A 2.6 mm round cable leaves a potted electromagnet through its steel wall, and this part seals and guards it there. Take the wall's outer face as datum. The hole is 6.5 mm in diameter through 6 mm of wall, with 0.5 mm chamfers at both ends; the outside is a cylinder of 50 mm radius.

From 3.8 mm inside the datum the cable bends away on a 7.8 mm radius. There is 4 mm of room behind the wall and 12 mm outside it.

The part is pushed in from outside along the cable. It must then stay put and hold back liquid resin, poured inside at 60 °C under vacuum. The resin anchors the cable, so the pull on this part is small, but the cable gets flexed outside. Oil, coolant and a wall at up to 100 °C follow. We need 3,000 a year.

Chloroprene rubber resists the oil and heat, and a two-part mould gives the stepped shape.

Sealing comes from squeeze. The first 3 mm of the shank is 7.2 mm across with a 2.4 mm bore, a wall of 2.4 mm. Between cable and hole it has 1.95 mm, so it is compressed by a fifth. Behind that the neck drops to 6 mm, which eases pushing in and lets resin fill round it.

At the wall's inner end a barb opens to 7.2 mm, wider than the hole, and keeps the part in until the resin sets behind it. Its 1 mm taper leads it through. The bore flares to 4.4 mm at this end, following the cable's bend so that no rubber edge presses on it.

Outside, a 9.5 mm head stops the part against the wall. A tail tapers to 4 mm over 5 mm, so the cable bends gradually where it comes out.

The part in CadQuery (millimetres):

```python
"""Grommet. Rubber bush that seals the lead in the wall; z = 0 is the face that lies on the wall"""

import cadquery as cq

POT_D = 100
RIM_BORE = 88  # inside diameter of the steel wall
WINDING_D = 74
TAPE_T = 0.1  # two turns
SLEEVE_D = 2.6
SLEEVE_BEND_R = 3 * SLEEVE_D
GROMMET_BORE = 2.4
GROMMET_BELL_D = 4.4  # the bore flares to this round the lead's bend
GROMMET_SEAL_D = 7.2
GROMMET_SEAL_L = 3
GROMMET_NECK_D = 6
GROMMET_BARB_D = 7.2  # springs out inside the wall, and the resin sets behind it
GROMMET_TAPER_L = 1  # lead-in of the barb and of the seal
GROMMET_HEAD_D = 9.5
GROMMET_HEAD_T = 1.5
GROMMET_TAIL_D = 4
GROMMET_TAIL_L = 5
POT_R = POT_D / 2
WRAP_R = WINDING_D / 2 + TAPE_T
SLEEVE_R = WRAP_R + SLEEVE_D / 2
BEND_START = SLEEVE_R + SLEEVE_BEND_R
WALL_T = POT_R - RIM_BORE / 2
GROMMET_SHANK_L = WALL_T + GROMMET_TAPER_L

neck_z, tail_z = -GROMMET_SEAL_L - GROMMET_TAPER_L, GROMMET_HEAD_T + GROMMET_TAIL_L
steps = [(GROMMET_BELL_D, -GROMMET_SHANK_L), (GROMMET_NECK_D, -GROMMET_SHANK_L), (GROMMET_BARB_D, -WALL_T),
         (GROMMET_NECK_D, -WALL_T), (GROMMET_NECK_D, neck_z), (GROMMET_SEAL_D, -GROMMET_SEAL_L), (GROMMET_SEAL_D, 0),
         (GROMMET_HEAD_D, 0), (GROMMET_HEAD_D, GROMMET_HEAD_T), (GROMMET_SEAL_D, GROMMET_HEAD_T),
         (GROMMET_TAIL_D, tail_z), (GROMMET_BORE, tail_z), (GROMMET_BORE, BEND_START - POT_R)]

outline = cq.Workplane("XZ").moveTo(GROMMET_BELL_D / 2, -GROMMET_SHANK_L)
for d, z in steps[1:]:
    outline = outline.lineTo(d / 2, z)

grommet = (
    outline
    .tangentArcPoint((GROMMET_BELL_D / 2, -GROMMET_SHANK_L), relative=False)
    .close()
    .revolve(360, (0, 0), (0, 1))
)
# The upper rim of the head
grommet = (
    grommet.edges("%CIRCLE")
    .filter(lambda e: abs(2 * e.radius() - GROMMET_HEAD_D) < 0.01)
    .edges(">Z")
    .fillet(GROMMET_HEAD_T / 2)
)

result = grommet
```
